- Joins a two-jaw gripper to a robot's tool face. Datum: that face and its axis.
- Robot side, ISO 9409-1-50-4-M6: 31.5 mm recess, 6 mm deep; M6 threads on a 50 mm circle at 15, 105, 195 and 285°; a 6 mm dowel at 240° on the same circle, standing out by 4 mm.
- Gripper: body 50 mm along x and 30 mm along y, with its face at 8.5 mm. A 24.96 mm spigot reaches back 8 mm. Four M4 threads at (±21, ±10.5), and a 4 mm dowel at (21.5, 0), standing out by 4 mm.
- The gripper is screwed on first, on the bench. Then the whole is fitted to the robot with a straight key.
- A four-wire cable passes the middle, with some slack. An M4 thread in the rim holds a cable clip.
- Load: 2 N m bending. 300 a year.

The gripper covers two of the robot's four threads. The other two, at 105 and 285°, lie clear of its 30 mm depth, so a key reaches them beside it. Two M6 screws on a 50 mm circle are ample for 2 N m.

The disc is 63 mm across and 8.5 mm thick, turned from 6061. The M6 heads are sunk from the gripper's side until they are flush, which leaves 2.5 mm under them. The M4 heads are sunk from the robot's side and vanish once the adapter is in place.

Round fits do the centring: a 31.46 mm pilot in the robot's recess, and a 25 mm bore for the gripper's spigot. The dowels only have to stop rotation. They therefore run in short radial slots, which fit across and have play along, so that pilot and dowel can't fight each other.

The same bore lets the cable through, and its slack lies ahead of the spigot.

The model, in build123d:

```python
"""Gripper adapter."""

import math
from build123d import *

FIT = 0.04
PITCH = {1.6: 0.35, 2: 0.4, 2.5: 0.45, 3: 0.5, 4: 0.7, 5: 0.8, 6: 1, 10: 1.5}
CLEAR = {1.6: 1.8, 2: 2.4, 2.5: 2.9, 3: 3.4, 4: 4.5, 5: 5.5, 6: 6.6, 10: 11}
COUNTERBORE = {1.6: 3.4, 2: 4.3, 3: 6, 4: 8, 5: 9, 6: 10.5}  # M2 to M4 as the counterbores of DIN 373 cut them
DRILL_POINT = 140
ISO_D = 63
ISO_PCD = 50
ISO_RECESS = 31.5
ISO_DOWELS = (-25, 22)
ISO_TURN, GRIP_TURN = -30, -90  # turns of the robot's holes and of the gripper; only their difference counts here, 60 degrees
GRIP_STEPS = (8.5, 42.5, 73.5, 94, 117)
GRIP_SPIGOT = 25
GRIP_BOLTS = (42, 21)
GRIP_KEY_X = 21.5
ADAPTER_CLIP = ([72], 4)


def spot(r, angle, z=0.0):
    return Vector(r * math.cos(math.radians(angle)), r * math.sin(math.radians(angle)), z)


def frame(origin, z_dir, x_dir):
    return Location(Plane(origin, x_dir, z_dir))


def facing(points, z, way=1):
    """Places on the plane z whose own z looks out of the work: up (1) or down (-1)."""
    return [frame((x, y, z), (0, 0, way), (1, 0, 0)) for x, y in points]


def circle_of(pcd, count, z, way=1, first=0.0):
    """Places on a bolt circle; count is a number or the angles."""
    angles = [first + 360 * k / count for k in range(count)] if isinstance(count, int) else count
    return [frame(spot(pcd / 2, a, z), (0, 0, way), spot(1, a)) for a in angles]


def around(d, count, z, first=0.0):
    """Places on a round face, looking outward."""
    angles = [first + 360 * k / count for k in range(count)] if isinstance(count, int) else count
    return [frame(spot(d / 2, a, z), spot(1, a), (0, 0, 1)) for a in angles]


def round_body(*corners):
    """A body of revolution about Z through corners (diameter, z), or (diameter, z, chamfer)."""
    points, outline = [Vector(c[0] / 2, c[1]) for c in corners], []
    for k, (corner, p) in enumerate(zip(corners, points)):
        outline += [p + (q - p).normalized() * corner[2] for q in (points[k - 1], points[(k + 1) % len(points)])] if len(corner) > 2 else [p]
    with BuildPart(mode=Mode.PRIVATE) as body:
        with BuildSketch(Plane((0, 0, 0), (-1, 0, 0), (0, 1, 0))):
            Polygon(*[(p.X, p.Y) for p in outline], align=None)
        revolve(axis=Axis.Z)
    return body.part


def point(d):
    return d / 2 / math.tan(math.radians(DRILL_POINT / 2))


def sink(places, *corners):
    tool = round_body((0, corners[0][1]), *corners, *([(0, corners[-1][1])] if corners[-1][0] else []))
    add([at * tool for at in places], mode=Mode.SUBTRACT, clean=False)


def tapped(places, m, depth):
    """Blind threads, with the tap drill two pitches deeper."""
    core, floor = m - PITCH[m], -depth - 2 * PITCH[m]
    sink(places, (m, 0), (m, -depth), (core, -depth), (core, floor), (0, floor - point(core)))


def counterbored(places, m, above, depth, sizes=COUNTERBORE):
    """Holes for cap screws whose heads bear at the places."""
    sink(places, (sizes[m], above), (sizes[m], 0), (CLEAR[m], 0), (CLEAR[m], -depth))


def iso_screws(z, turn=0):
    return circle_of(ISO_PCD, 4, z, first=45 + turn)


ADAPTER_SCREWS = iso_screws(2.5, ISO_TURN - GRIP_TURN)[::2]  # the two that a key reaches beside the gripper
DOWEL_SLOT = Rot(0, 0, ISO_TURN - GRIP_TURN) * Pos(ISO_DOWELS[0], 0) * SlotOverall(7.5, 6 + FIT)
KEY_SLOT = Pos(GRIP_KEY_X, 0) * SlotOverall(5.5, 4 + FIT)


def gripper_screws(z):
    return facing([(x * GRIP_BOLTS[0] / 2, y * GRIP_BOLTS[1] / 2) for x in (-1, 1) for y in (-1, 1)], z, -1)


GRIPPER_SCREWS = gripper_screws(4.4)

with BuildPart() as adapter:
    add(round_body((GRIP_SPIGOT, -2.5), (ISO_RECESS - FIT, -2.5, 0.3), (ISO_RECESS - FIT, 0), (ISO_D, 0), (ISO_D, GRIP_STEPS[0], 0.3), (GRIP_SPIGOT, GRIP_STEPS[0], 0.5)))
    counterbored(ADAPTER_SCREWS, 6, 7, 3)
    counterbored(GRIPPER_SCREWS, 4, 5, 5)
    extrude(DOWEL_SLOT + KEY_SLOT, GRIP_STEPS[0], mode=Mode.SUBTRACT)
    tapped(around(ISO_D, *ADAPTER_CLIP), 4, 8)

result = adapter.part
```
